- Seals a servo motor's connector box to the motor's side against coolant spray (IP65). Oil mist reaches it, and the casting gets as hot as 100 °C.
- Datum: the box's centre line.
- Box: flat base 48 mm square, corner radius 4.5 mm. Four round feet, 7.8 mm across, stand on it at 14.5 mm from the centre, one towards the middle of each side. They rest on the motor and fix the gap at 2.55 mm. Four blind core holes, 5 mm across, open in the base at the corners of a 34.9 mm square about the centre.
- Motor: a flat pad about as large as the box, with a pocket 38.8 mm square in its middle; bosses in the pocket, level with the pad, meet the feet.
- Electrical leads cross the middle, and the feet must touch bare metal.
- The part has to stay in place while the box is offered up sideways.
- Needed: 3,000 a year.

The feet set the gap, so the sheet's thickness sets the squeeze. Sheet 3 mm thick is squeezed to 2.55 mm, or 15%, however hard the screws are tightened.

Nitrile stands the oil and coolant. A steel-rule die cuts the frame from sheet, which needs no mould.

The opening is 37.2 mm square. The feet reach 18.4 mm from the centre and the opening's edge lies at 18.6 mm. The feet thus hold the gasket in place during assembly, and no rubber gets under them.

The outside is 47.5 mm square with the box's corner radius, so the edge lies 0.25 mm inside the box. That leaves a frame about 5 mm wide, of which some 4 mm or more rests on the pad around the pocket. On the box, the core holes lie partly under the frame and leave 3.8 mm of it bearing outside them; they are blind, so nothing leaks through them.

The model, in build123d:

```python
"""Box gasket."""

from build123d import *

BOX_W = 48
BOX_CORNER = 4.5
BOX_FOOT_D = 7.8
BOX_SCREW_R = 14.5
BOX_GASKET_T = 3
BOX_GASKET_W, BOX_GASKET_OPENING, BOX_GASKET_CORNER = BOX_W - 0.5, 2 * BOX_SCREW_R + BOX_FOOT_D + 0.4, 3

with BuildPart() as gasket:
    with BuildSketch():
        RectangleRounded(BOX_GASKET_W, BOX_GASKET_W, BOX_CORNER)
        RectangleRounded(BOX_GASKET_OPENING, BOX_GASKET_OPENING, BOX_GASKET_CORNER, mode=Mode.SUBTRACT)
    extrude(amount=BOX_GASKET_T)

result = gasket.part
```
